A remote-controlled mower has an upright portal that carries its control box. This part joins one portal post to the hull. Sizes are from the machine's centreline and the floor.

- Hull wall: outer face at 217.5 mm, free for the joint from 300 to 660 mm high.
- A level shelf, 8 mm thick with its top at 400 mm, ends against the part's rear face and reaches out to 352 mm.
- Post: 63.5 mm square, centred at 332 mm, foot at 540 mm. It stands against the part's front face and takes two M10 bolts from behind, at 562 and 622 mm.
- The hood's inner face passes at 358 mm. Its latch bar, 330 to 352 mm out, joins the rear face 535 mm up.
- Load per post: 300 N fore and aft at 1,128 mm, from a person pulling on the portal.
- Outdoors, with vibration; 100 a year.

The post stands 114 mm outside the wall, so the pull mainly twists the bracket: 300 N × (1,128 − 592) mm = 161 Nm about the bolts' middle.

I make it a flat S355 plate, 9.53 mm thick, laser cut and welded to wall and shelf. The weld on the wall runs from 310 to 645 mm. The post bears only on the plate's top 105 mm, from 540 mm up, and stands too near the wall for the twist to spread over the whole height. Carried by that strip alone, the twist gives 3 × 161,000/(105 × 9.53²) = 51 MPa of shear, a quarter of the 205 MPa at which S355 yields, so no rib is needed.

The outer edge lies at 356 mm, 2 mm inside the hood, and so backs the latch bar's full width. The lower edge slopes up from the wall to 380 mm, just below the shelf, since nothing further out needs support there. Two 11 mm holes pass the M10 bolts with room to set the portal square. The flat plate is turned over for the other side.

The part in build123d (millimetres):

```python
"""Post bracket, drawn flat: x runs out from the machine's centreline, y up from the floor, and z through the plate."""

import math
from build123d import *

T10 = 9.53
CLEAR = {3: 3.4, 4: 4.5, 5: 5.5, 6: 6.6, 8: 9, 10: 11, 12: 13.5, 16: 17.5, 20: 21}  # clearance holes
CUT = Mode.SUBTRACT
WALL_IN = 208
WALL_OUT = WALL_IN + T10
SHELF_Z = 400
SHELF_Y = 352
POST_BOLTS = [(332, 562), (332, 622)]


def outline(corners):
    """A face through corners (x, y), or (x, y, radius) where they are rounded."""
    points, stops, edges = [Vector(*c[:2]) for c in corners], [], []
    for k, p in enumerate(points):
        back, on = (points[k - 1] - p).normalized(), (points[(k + 1) % len(points)] - p).normalized()
        radius, half = corners[k][2] if len(corners[k]) > 2 else 0, math.radians(back.get_angle(on)) / 2
        reach = radius / math.tan(half)
        stops.append((p + back * reach, p + (back + on).normalized() * (radius / math.sin(half) - radius) if radius else None, p + on * reach))
    for (start, middle, end), following in zip(stops, stops[1:] + stops[:1]):
        if middle is not None:
            edges.append(Edge.make_three_point_arc(start, middle, end))
        if (following[0] - end).length > 1e-6:
            edges.append(Edge.make_line(end, following[0]))
    face = Face(Wire(edges))
    return face if face.normal_at().Z > 0 else -face


def holes(diameter, points):
    with Locations(*points):
        Circle(diameter / 2, mode=CUT)


edge = SHELF_Y + 4
with BuildPart() as bracket:
    with BuildSketch():
        add(outline([(WALL_OUT, 310), (edge, SHELF_Z - 20, 10), (edge, 645, 10), (WALL_OUT, 645)]))
        holes(CLEAR[10], POST_BOLTS)
    extrude(amount=T10)

result = bracket.part
```
